An 8 mm encoder lead has to enter the flat top of a motor's rear cover. Design the housing over that entry; 6,000 a year.

Datum is a 6.2 mm hole in the cover, through which twelve thin cores go down; the lead comes in level from the front. The flat is milled 0.9 mm deep and 23.8 mm wide, and reaches 23.1 mm ahead of the hole and 6.5 mm behind it. A rubber gasket under the part, 1.5 mm thick, should be squeezed by at most a quarter.

Inside, two things ride on the jacket: a rubber bush 3.5 mm long, to be squeezed round it, and behind that a ring 3 mm wide with two ears, 15 mm across. The ring must take 50 N of pull, and push and twist. Behind it the cores leave the jacket and bend down.

The lead is already in place with bush and ring on it, so it cannot be threaded through. IP55, 40 °C.

Since the lead can't be threaded, the hood drops over it from above: a moulded shell, open below, with an arch in its front wall. Glass-filled PBT suits walls of 1.7 mm.

The hood is 20.4 mm long, 21 wide and 12 high, and begins 16 mm ahead of the hole. Bush and ring each have a chamber. Ribs before and behind the ring leave a way of only 8.4 and 9 mm, so its 15 mm ears can't pass: they carry the pull, and the chamber walls stop twist. The chamber also presses the bush on the jacket.

Four M2 screws hold it. The front pair passes a 2 mm foot that reaches 6.2 mm ahead of the hood. There is no such room behind, so the roof stops after 14.2 mm and the rear pair stands on a deck 8.5 mm high.

Bosses 1.15 mm high round the screw holes stop the gasket's squeeze at 23%.

The part in FreeCAD (millimetres):

```python
"""Encoder hood. x runs rearward from the foot of its front wall, 16 mm ahead of the hole's middle; z = 0 is its underside, 1.15 mm above the flat."""

import math
import FreeCAD as App
import Part
from FreeCAD import Vector

CLEAR = {2: 2.4, 3: 3.4, 4: 4.5, 5: 5.5, 6: 6.6}  # ISO 273 clearance holes
HOOD_STOP_H = 1.15
HOOD_STOP_D = 4
HOOD_L = 20.4
HOOD_W = 21
HOOD_H = 12
HOOD_EAVES = 8.5
HOOD_TOP_W = 12
HOOD_BEVEL = 0.7
HOOD_DRAFT = 2
HOOD_ROOF_L, HOOD_HIP, HOOD_CORNER_R = 14.2, 0.8, 2.7  # the roof ends before the rear screws, which stand on a deck at the height of the eaves
HOOD_FOOT_T, HOOD_TOE, HOOD_RIM, HOOD_M, HOOD_SCREW_Y, HOOD_SCREW_XS, HOOD_CABLE_Z = 2, 6.2, 0.6, 2, 7.8, (-3, 17.5), 5.5
HOOD_WALL = 1.7
HOOD_DECK_T = 1.3
HOOD_STEP_R, HOOD_STOP_T, HOOD_BOSS_L = 2, 1.2, 6  # the cores pass under the rounded step from roof to deck, and between the rear screws' bosses
BUSH_AT = 2.1
BUSH_L = 3.5
CRIMP_AT = 7.5
CRIMP_L = 3
CRIMP_PLAY = 0.2
SIGNAL_D = 8


def slope(degrees):
    return math.tan(math.radians(degrees))


HOOD_HOLES = [(x, side * HOOD_SCREW_Y) for x in HOOD_SCREW_XS for side in (-1, 1)]


def profile(points):
    """A closed face through points."""
    return Part.Face(Part.makePolygon([*points, points[0]]))


def rectangle(x, y, z, length, width, r=0):
    """A wire centred on x, y, with corners of radius r."""
    signs = [(1, 1), (-1, 1), (-1, -1), (1, -1)]
    if not r:
        corners = [Vector(x + i * length / 2, y + j * width / 2, z) for i, j in signs]
        return Part.makePolygon([*corners, corners[0]])
    arcs = [
        Part.makeCircle(r, Vector(x + i * (length / 2 - r), y + j * (width / 2 - r), z), Vector(0, 0, 1), 90 * n, 90 * n + 90)
        for n, (i, j) in enumerate(signs)
    ]
    edges = []
    for n, arc in enumerate(arcs):
        edges += [arc, Part.makeLine(arc.Vertexes[-1].Point, arcs[(n + 1) % 4].Vertexes[0].Point)]
    return Part.Wire(edges)


def tapered_block(x, y, length, width, height, taper, r=0):
    """A block on z = 0 that narrows upward by taper degrees on each side."""
    inset = height * slope(taper)
    foot = rectangle(x, y, 0, length, width, r)
    top = rectangle(x, y, height, length - 2 * inset, width - 2 * inset, r - inset if r else 0)
    return Part.makeLoft([foot, top], True, True)


def core(spots, d, mouth, floor, draft):
    """Tapered holes of a die or mould, d wide at the mouth; or bosses, d wide at the foot."""
    depth = abs(floor - mouth)
    return [Part.makeCone(d / 2, d / 2 - depth * slope(draft), depth, Vector(x, y, mouth), Vector(0, 0, floor - mouth)) for x, y in spots]


def hood_section(wall):
    """The gable of the hood, or of the room inside it."""
    half = [(HOOD_W / 2 - wall, 0), (HOOD_W / 2 - wall - HOOD_EAVES * slope(HOOD_DRAFT), HOOD_EAVES - wall / 2), (HOOD_TOP_W / 2 - wall / 3, HOOD_H - wall)]
    return profile([*[Vector(0, y, z) for y, z in half], *[Vector(0, -y, z) for y, z in half[::-1]]])


def hood_length(bar, start, ridge_end, end, deck, blend=0):
    """Cuts a gabled bar to length, with draft on both ends; behind ridge_end the roof drops to the height deck, and a blend rounds the foot of that step."""
    lean = slope(HOOD_DRAFT)
    side = [(start, 0), (end, 0), (end - deck * lean, deck), (ridge_end + HOOD_HIP, deck), (ridge_end, HOOD_H), (start + HOOD_H * lean, HOOD_H)]
    block = profile([Vector(x, -HOOD_W, z) for x, z in side]).extrude(Vector(0, 2 * HOOD_W, 0))
    if blend:
        step = Vector(ridge_end + HOOD_HIP, 0, deck)
        block = block.makeFillet(blend, [e for e in block.Edges if e.CenterOfMass.distanceToPoint(step) < 0.001])
    return bar.common(block).removeSplitter()


def hood_room():
    """Chambers for the bush and for the crimp ring's ears, and a low, narrow way behind them between the screws."""
    rib_from, rib_to, stop = BUSH_AT + BUSH_L + CRIMP_PLAY, CRIMP_AT - CRIMP_PLAY, CRIMP_AT + CRIMP_L + CRIMP_PLAY
    room = hood_section(HOOD_WALL).extrude(Vector(HOOD_L, 0, 0))
    room = hood_length(room, HOOD_WALL, HOOD_ROOF_L - HOOD_WALL, HOOD_L - HOOD_WALL, HOOD_EAVES - HOOD_DECK_T, HOOD_STEP_R)
    blocks = []
    for side in (-1, 1):
        y = side * HOOD_W / 2
        blocks.append(tapered_block(HOOD_L, y, 2 * HOOD_BOSS_L, HOOD_W - SIGNAL_D - 1, HOOD_H, -1, 1))
        blocks.append(tapered_block(stop + HOOD_STOP_T / 2, y, HOOD_STOP_T, HOOD_W - SIGNAL_D - 1, HOOD_H, -1))  # ribs behind the ring
        blocks.append(tapered_block((rib_from + rib_to) / 2, y, rib_to - rib_from, HOOD_W - SIGNAL_D - 0.4, HOOD_H, -1))  # ribs between bush and ring
    return room.cut(blocks)


def hood_arch():
    half, r = SIGNAL_D / 2 + 0.2, SIGNAL_D / 2 + 0.1
    x = -HOOD_TOE - 1
    left, right = Vector(x, -r, HOOD_CABLE_Z), Vector(x, r, HOOD_CABLE_Z)
    sides = Part.makePolygon([left, Vector(x, -half - 0.1, 0), Vector(x, half + 0.1, 0), right])
    crown = Part.Arc(right, Vector(x, 0, HOOD_CABLE_Z + r - 0.15), left).toShape()
    return Part.Face(Part.Wire([*sides.Edges, crown])).extrude(Vector(HOOD_TOE + 1 + HOOD_WALL + 1, 0, 0))


part = hood_length(hood_section(0).extrude(Vector(HOOD_L, 0, 0)), 0, HOOD_ROOF_L, HOOD_L, HOOD_EAVES)
rear = max(part.Faces, key=lambda f: f.CenterOfMass.x)
part = part.makeFillet(HOOD_CORNER_R, [e for e in rear.Edges if abs(e.CenterOfMass.y) > HOOD_SCREW_Y])
front = min(part.Faces, key=lambda f: f.CenterOfMass.x)
part = part.makeChamfer(HOOD_BEVEL, [e for e in front.Edges if e.CenterOfMass.z > HOOD_EAVES])

# foot
foot_l = HOOD_TOE + HOOD_L + HOOD_RIM
foot = tapered_block(foot_l / 2 - HOOD_TOE, 0, foot_l, HOOD_W + 2 * HOOD_RIM, HOOD_FOOT_T, HOOD_DRAFT, HOOD_CORNER_R + HOOD_RIM)
part = part.fuse(foot).removeSplitter()

part = part.cut(hood_room()).cut(hood_arch())
part = part.multiFuse(core(HOOD_HOLES, HOOD_STOP_D, 0, -HOOD_STOP_H, HOOD_DRAFT)).removeSplitter()
part = part.cut(core(HOOD_HOLES, CLEAR[HOOD_M] + 0.1, -HOOD_STOP_H, HOOD_EAVES, 0.6))

result = part.removeSplitter()
Part.show(result)
```
